We need the ornament round a classical guitar's soundhole. Take the hole's centre as datum. The hole is 84 mm across, in a cedar soundboard 2.5 mm thick. The soundboard is flat for 38 mm each side of the guitar's centre line, then falls away on a 3,500 mm radius.

The ornament must lie flush with that surface, because the whole top is sanded and lacquered afterwards. Leave at least 3 mm of soundboard between hole and ornament, and at least 1.5 mm of cedar beneath it, since the strings load the top here. The end of the fingerboard, about 66 mm wide, covers part of it on the neck side. It carries no load of its own, but it has to follow the cedar through changes of humidity. 5,000 a year.

The ornament is a flat ring, so one round channel takes it and the cutter needs no corners. It is dyed maple, cut from mosaic veneer. Wood moves with the soundboard and sands and lacquers like it.

- **Diameters:** 93 mm inside and 133 mm outside. That leaves 4.5 mm of cedar to the hole, less the 0.15 mm of room for glue at the ring's edge.
- **Thickness:** 0.8 mm, so 1.7 mm of soundboard stays beneath.
- **Top face:** the veneer goes in thicker and is milled level once it is glued. It then follows the arch. The underside is flat, so the ring thins to about 0.7 mm at its two sides.

The fingerboard hides the ring's neck end. I keep the ring whole there, since a gap would need a stopped channel and a matching end.

The part in FreeCAD (millimetres):

```python
"""Rosette. The origin is on the soundboard's face at fret 12, with Y toward the neck and Z out of the soundboard; the hole's centre is at y = -146.5."""

import FreeCAD as App
import Part
from FreeCAD import Vector
from math import sqrt

ARCH_R, ARCH_FLAT = 3500, 76  # the soundboard is flat across its middle 76 mm, then falls away on the radius
TOP_T = 2.5
HOLE_Y = -146.5
ROSETTE_OD = 133
ROSETTE_ID = 93
ROSETTE_T = 0.8


def sag(x):
    """How far the soundboard has fallen at x."""
    return ARCH_R - sqrt(ARCH_R**2 - max(abs(x) - ARCH_FLAT / 2, 0) ** 2)


def layer(end):
    """The soundboard around the hole, arched on top, out to x = end on both sides."""
    flat = ARCH_FLAT / 2
    mid = (flat + end) / 2
    y = HOLE_Y - end
    bottom_left = Vector(-end, y, -TOP_T)
    top_left = Vector(-end, y, -sag(end))
    flat_left = Vector(-flat, y, 0)
    flat_right = Vector(flat, y, 0)
    top_right = Vector(end, y, -sag(end))
    bottom_right = Vector(end, y, -TOP_T)
    profile = Part.Wire([
        Part.LineSegment(bottom_left, top_left).toShape(),
        Part.Arc(top_left, Vector(-mid, y, -sag(mid)), flat_left).toShape(),
        Part.LineSegment(flat_left, flat_right).toShape(),
        Part.Arc(flat_right, Vector(mid, y, -sag(mid)), top_right).toShape(),
        Part.LineSegment(top_right, bottom_right).toShape(),
        Part.LineSegment(bottom_right, bottom_left).toShape(),
    ])
    return Part.Face(profile).extrude(Vector(0, 2 * end, 0))


base = Vector(0, HOLE_Y, -ROSETTE_T)
ring = Part.makeCylinder(ROSETTE_OD / 2, ROSETTE_T, base).cut(
    Part.makeCylinder(ROSETTE_ID / 2, ROSETTE_T, base)
)
rosette = ring.common(layer(ROSETTE_OD / 2 + 5))

result = rosette
Part.show(result)
```
